- Purpose: give a cell holder a flat seat on the rear of a toy robot's body, above protruding screw heads.
- Datum: body centreline, at the height of the side walls' notches; x to the robot's left.
- In front: a flat wall. Two screw heads stand on it, 5 mm across and 1.3 mm high, at (16.2, 15.2) and (−12.2, 4.8).
- Side walls: inner faces at x = ±27.5. Each has a notch at height 0, open to the rear, 8.5 mm long and 2.5 mm deep, with its own springy edges. Their rear edges lie 2.5 mm behind the wall.
- Holder: 58 × 32 mm, centred at (−1.5, 11.5), about 54 g with cells. Its 2.3 mm screws are at (6.5, 11.5) and (−9.5, 11.5) and continue into the wall.
- Pushed in from behind by hand; 20,000 a year.

The space is exactly one 2.5 mm sheet deep, so I cut this piece from plywood of that thickness. It fills the gap, and the holder lies flat on it and on the right side wall's rear edge.

Width is 54.8 mm, 0.2 mm less than the space, so it drops in. A plain lug on each side goes into the notch. The lugs are 0.08 mm longer than the notches and need no relief cuts, because the notches do the springing.

Two 6 mm holes clear the 5 mm screw heads, which at 1.3 mm high stay below the surface. Two 1.8 mm pilots let the holder's screws bite in this plate as well as in the wall in front of it. The plate is 32 mm high, as high as the holder, but sits 2 mm lower.

The part in build123d (millimetres):

```python
"""Back. x points to the robot's left and y up from the ground, with the notches' height at y = 38.5. The holder's side is z = 0, and +z points to the wall."""

from build123d import *

T = 2.5  # three-ply basswood
TAB_GRIP = 0.08  # a tab is so much longer than its slot
TAB_LEAD = 0.3  # chamfer on a tab's outer corners
PILOT_D = 1.8
SEAM = 0.2
OUT_X = 30
IN_X = OUT_X - T
INSIDE_Y = 29
MOTOR_W = 22.5
CAM_AXIS = (INSIDE_Y - MOTOR_W / 2, 64.3)
BACK_TAB_Z, BACK_TAB_L, BACK_Z = 38.5, 8.5, 32
BACK_H = 32
MOTOR_X = 2
NUB_AT = -11
BRACKET_SCREW_X = 14.2
BRACKET_SCREW_Z = 5.2
BRACKET_Z = CAM_AXIS[1] + NUB_AT - BRACKET_SCREW_Z + 0.4
BRACKET_SCREWS = [(MOTOR_X + s * BRACKET_SCREW_X, BRACKET_Z + s * BRACKET_SCREW_Z) for s in (1, -1)]
HOLDER_AT = (-1.5, 50)
HOLDER_SCREW_X = 8
WIDE_HEAD_D = 5
UPRIGHT = (Align.CENTER, Align.MIN)
SIDES = (1, -1)  # left, right
HOLDER_SCREWS = [(HOLDER_AT[0] + s * HOLDER_SCREW_X, HOLDER_AT[1]) for s in SIDES]


def outward(x, y):
    return Location((x, y), -90 if x > 0 else 90)


def tab(length):
    """A tab that stands on the origin and points to +y."""
    with BuildSketch() as sketch:
        Rectangle(length + TAB_GRIP, T, align=UPRIGHT)
        chamfer(sketch.vertices().group_by(Axis.Y)[-1], TAB_LEAD)
    return sketch.sketch


lug = tab(BACK_TAB_L)
with BuildPart() as back:
    with BuildSketch():
        with Locations((0, BACK_Z)):
            Rectangle(2 * IN_X - SEAM, BACK_H, align=UPRIGHT)
        with Locations(*[outward(s * (IN_X - SEAM / 2), BACK_TAB_Z) for s in SIDES]):
            add(lug)
        with Locations(*BRACKET_SCREWS):
            Circle(WIDE_HEAD_D / 2 + 0.5, mode=Mode.SUBTRACT)  # room for the bracket's screw heads
        with Locations(*HOLDER_SCREWS):
            Circle(PILOT_D / 2, mode=Mode.SUBTRACT)
    extrude(amount=T)

result = back.part
```
